Design the piston for a 10 mm air cylinder bore (10.005 mm finished). All distances run back from the face that clamps a 1.5 mm disc against the rod's shoulder.

- The rod end enters from the front: a 4.17 mm pilot for 1.9 mm, then an M4 stud to 9 mm. No air may leak along it.
- A ring magnet, 9.5 x 6 x 3 mm, sits directly behind the disc. It is brittle and must not carry the clamping load.
- Stock seal 10 x 7 x 1.4 mm, and a split PTFE guide ring 10 x 8 x 3 mm.
- With the piston fully back, an air hole in the bore wall spans 13.3 to 15.8 mm and must stay mostly open. The bore's end cover is at 17.3 mm.
- Thrust 55 N at 0.7 MPa. It must be possible to tighten the piston from behind.

The need is 40,000 a year.

Everything here is round except the means of tightening, so the piston is turned from 6061-T6 bar, with hub, bore and grooves in one chucking.

The front is a hub, 5.9 mm across and 3.1 mm long. The magnet slips over it and is 0.1 mm shorter, so the hub takes the clamp load. A 4.2 mm bore, 3 mm deep, centres the piston on the rod's pilot. The M4 thread behind it is blind, which closes the leak path for good.

The piston is 9.7 mm in diameter, so the guide ring touches the bore and the metal doesn't. The seal groove is 7 mm across its floor and 1.85 mm wide; the guide ring's is 8 mm and 3.15 mm.

At 13.9 mm long it covers only 0.6 mm of the air hole. A slot in the rear face, 1.5 mm wide and 1.1 mm deep, takes a screwdriver and leaves about 0.9 mm over the drill's point.

The model, in FreeCAD:

```python
"""Piston. z = 0 is the hub's end, which clamps the 1.5 mm disc on the rod's shoulder."""

from math import radians, tan

import FreeCAD as App
import Part
from FreeCAD import Vector

BORE = 10
PITCH = {3: 0.5, 4: 0.7, 5: 0.8}  # ISO metric coarse
BREAK = 0.2  # chamfers at tapped mouths and at plain edges
DRILL_POINT = 140
MAGNET_BORE = 6
MAGNET_T = 3
HUB_D, HUB_L = MAGNET_BORE - 0.1, MAGNET_T + 0.1  # the magnet is bonded on the piston's hub
PISTON_D, PISTON_L, PISTON_TAP_DEPTH = 9.7, 13.9, 10.1  # tapped blind, so that no air passes the thread
PILOT_BORE, PILOT_DEPTH = 4.2, 3  # centres the piston on its rod
DRIVE_W, DRIVE_DEPTH = 1.5, 1.1  # slot for a 1.2 x 8 screwdriver
SEAL_AT = 5.5
SEAL_GROOVE_D = 7
SEAL_GROOVE_W = 1.85
WEAR_AT = 8.75
WEAR_GROOVE_D = 8
WEAR_GROOVE_W = 3.15
STUD_M = 4


def core(m):
    """Tap drill size."""
    return m - PITCH[m]


def drilled(m, depth):
    """Depth of the full core diameter under a thread of that depth."""
    return depth + 1.5 * PITCH[m] + 0.1


def point(d):
    """Height of a drill's point."""
    return d / 2 / tan(radians(DRILL_POINT / 2))


def tapped_hole(m, depth, sink):
    """A chamfered blind thread, up from z = 0; it ends in its core hole and the drill's point."""
    end = drilled(m, depth)
    return turned(
        (0, 0),
        (m + 2 * sink, 0),
        (m, sink),
        (m, depth),
        (core(m), depth),
        (core(m), end),
        (0, end + point(core(m))),
    )


def turned(*outline):
    """Revolves an outline of (diameter, z) about z."""
    points = [Vector(d / 2, 0, z) for d, z in outline]
    section = Part.Face(Part.makePolygon(points + points[:1]))
    return section.revolve(Vector(0, 0, 0), Vector(0, 0, 1), 360)


def groove(outer, inner, start, width):
    return turned((inner, start), (outer, start), (outer, start + width), (inner, start + width))


piston = turned(
    (0, 0),
    (HUB_D, 0),
    (HUB_D, HUB_L),
    (PISTON_D - 2 * BREAK, HUB_L),
    (PISTON_D, HUB_L + BREAK),
    (PISTON_D, PISTON_L - BREAK),
    (PISTON_D - 2 * BREAK, PISTON_L),
    (0, PISTON_L),
)
piston = piston.cut(groove(BORE, SEAL_GROOVE_D, SEAL_AT, SEAL_GROOVE_W))
piston = piston.cut(groove(BORE, WEAR_GROOVE_D, WEAR_AT, WEAR_GROOVE_W))
piston = piston.cut(tapped_hole(STUD_M, PISTON_TAP_DEPTH, BREAK))
piston = piston.cut(Part.makeCylinder(PILOT_BORE / 2, PILOT_DEPTH))
slot_corner = Vector(-BORE / 2, -DRIVE_W / 2, PISTON_L - DRIVE_DEPTH)
piston = piston.cut(Part.makeBox(BORE, DRIVE_W, DRIVE_DEPTH, slot_corner))

result = piston
Part.show(result)
```
